Carried on the tail of a small air slide, this part hits the end stops. Datum: slide's tail face (x, rearward), centre line (y), base (z), mm.

- Slide tail: M2.5 threads at y -5.5 and 0, z 20, each with a 3.5 mm spring pin standing out 2.5. The slide's underside is at z 17, its top at z 23.5.
- It runs in a channel: walls at y -11.2 and 7.5, floor z 8. The far wall ends in a shelf at z 16. Rails' faces at y ±11, z 17.4 to 21.6.
- It holds an M6 x 0.5 stop screw, axis y -6.5, z 12.5, in a steel clamp nut 12 x 8 x 6.5. The nut's M2.5 screw lies 5.5 to the far side, worked from the rear.
- Inner stop: a 5.2 mm rubber pad at y 4.5, z 15; its tip must meet this part at x 5.5. Behind the pad is a wall at x 10.5; allow 1.2 overtravel.
- Peak blow 300 N, either way.
- 2,000 a year.

It is moving mass, so it is 6061-T6, milled and anodised. The profile hangs into the channel about 0.5 mm clear of floor, far wall and rails, and is full width only above the shelf.

At 9 mm thick it stops 1.5 mm short of the wall behind, more than the 1.2 mm of overtravel. A 3.5 mm recess in the rear face puts the pad's landing at x 5.5.

The clamp nut sits in a 4 mm pocket in the front face, so the outward blow presses it into its seat. Its screw head bears on 1.5 mm of metal.

That blow also pries the block off the slide: 300 N acts 10.5 mm below the top edge and the screws 3 mm below it, so they carry 1,050 N together. The near one may take most of it; each clamps with about 1,500 N.

The model, in OpenSCAD:

```openscad
// Stop block.

$fn = 96;

SCREW_HOLE = 2.7;
HEAD_SEAT = 5;
HEAD_DEPTH = 2.6;
SLEEVE_D = 3.5;
SLEEVE_SEAT = 2.6;
TOP = 23;
FLOOR = 8;
CHANNEL_FAR = 7.5;
GUIDE_Y = 10;
GUIDE_GAP = 2;
BLOCK_T = 9;
BLOCK_W = 22;
// it clears channel and rails, and is full width only above them
BLOCK_PLAY = 0.5;
BLOCK_STEP = 18;
BLOCK_FLARE = 21.5;
BLOCK_R = 2.5;
BLOCK_SCREWS = [[-5.5, 20], [0, 20]];
CUSHION = 6;
REAR_CUSHION_AT = [4.5, 15];
FRONT_CUSHION_AT = [-6.5, 12.5];
PAD_ROOM = 7;
PAD_RECESS = 3.5;
CLAMP_W = 8;
CLAMP_L = 12;
CLAMP_R = 3;
CLAMP_BACK = 4.2;
CLAMP_ARM = 5.5;
CLAMP_PLAY = 0.2;
CLAMP_SUNK = 4;
CLAMP_WALL = 1.5;
CLAMP_HEAD_SEAT = 5.5;
BLOCK_SIDE = GUIDE_Y + GUIDE_GAP / 2 - BLOCK_PLAY;
BLOCK_OUTLINE = [
    [-BLOCK_SIDE, FLOOR + BLOCK_PLAY],
    [CHANNEL_FAR - BLOCK_PLAY, FLOOR + BLOCK_PLAY],
    [CHANNEL_FAR - BLOCK_PLAY, BLOCK_STEP],
    [BLOCK_SIDE, BLOCK_STEP],
    [BLOCK_SIDE, BLOCK_FLARE],
    [BLOCK_W / 2, TOP],
    [-BLOCK_W / 2, TOP],
    [-BLOCK_SIDE, BLOCK_FLARE]
];
eps = 0.01;

// Profiles are drawn in (y, z); this stands them up, from x0 to x1.
module along_x(x0, x1) {
    rotate([90, 0, 90])
        translate([0, 0, x0])
            linear_extrude(x1 - x0)
                children();
}

module hole(at, d, x0, x1) {
    along_x(x0, x1) translate(at) circle(d = d);
}

module counterbore_hole(at, d, head_d, head_depth) {
    hole(at, d, -eps, BLOCK_T + eps);
    hole(at, head_d, BLOCK_T - head_depth, BLOCK_T + eps);
}

module rectangle(y0, z0, y1, z1, radius) {
    translate([y0 + radius, z0 + radius])
        offset(r = radius)
            square([y1 - y0 - 2 * radius, z1 - z0 - 2 * radius]);
}

// The room for a thread clamp whose thread is at this place; it reaches so far behind the thread, and so far below it.
module clamp_room(at, back, below) {
    rectangle(at[0] - back, at[1] - below,
              at[0] + CLAMP_L - CLAMP_BACK + CLAMP_PLAY,
              at[1] + CLAMP_W / 2 + CLAMP_PLAY,
              CLAMP_R + CLAMP_PLAY);
}

module pad_step() {
    rectangle(REAR_CUSHION_AT[0] - PAD_ROOM / 2, FLOOR - PAD_ROOM / 2,
              BLOCK_SIDE + PAD_ROOM / 2, REAR_CUSHION_AT[1] + PAD_ROOM / 2,
              PAD_ROOM / 2);
}

module block() {
    difference() {
        // only the inner corners are rounded
        along_x(0, BLOCK_T)
            offset(r = -BLOCK_R) offset(delta = BLOCK_R)
                polygon(BLOCK_OUTLINE);

        along_x(-eps, CLAMP_SUNK)
            clamp_room(FRONT_CUSHION_AT, CLAMP_W, CLAMP_W);
        along_x(BLOCK_T - PAD_RECESS, BLOCK_T + eps)
            pad_step();

        for (at = BLOCK_SCREWS) {
            counterbore_hole(at, SCREW_HOLE, HEAD_SEAT, HEAD_DEPTH);
            hole(at, SLEEVE_D, -eps, SLEEVE_SEAT);
        }

        hole(FRONT_CUSHION_AT, CUSHION + CLAMP_PLAY, -eps, BLOCK_T + eps);
        counterbore_hole(FRONT_CUSHION_AT + [CLAMP_ARM, 0], SCREW_HOLE,
                         CLAMP_HEAD_SEAT, BLOCK_T - CLAMP_SUNK - CLAMP_WALL);
    }
}

block();
```
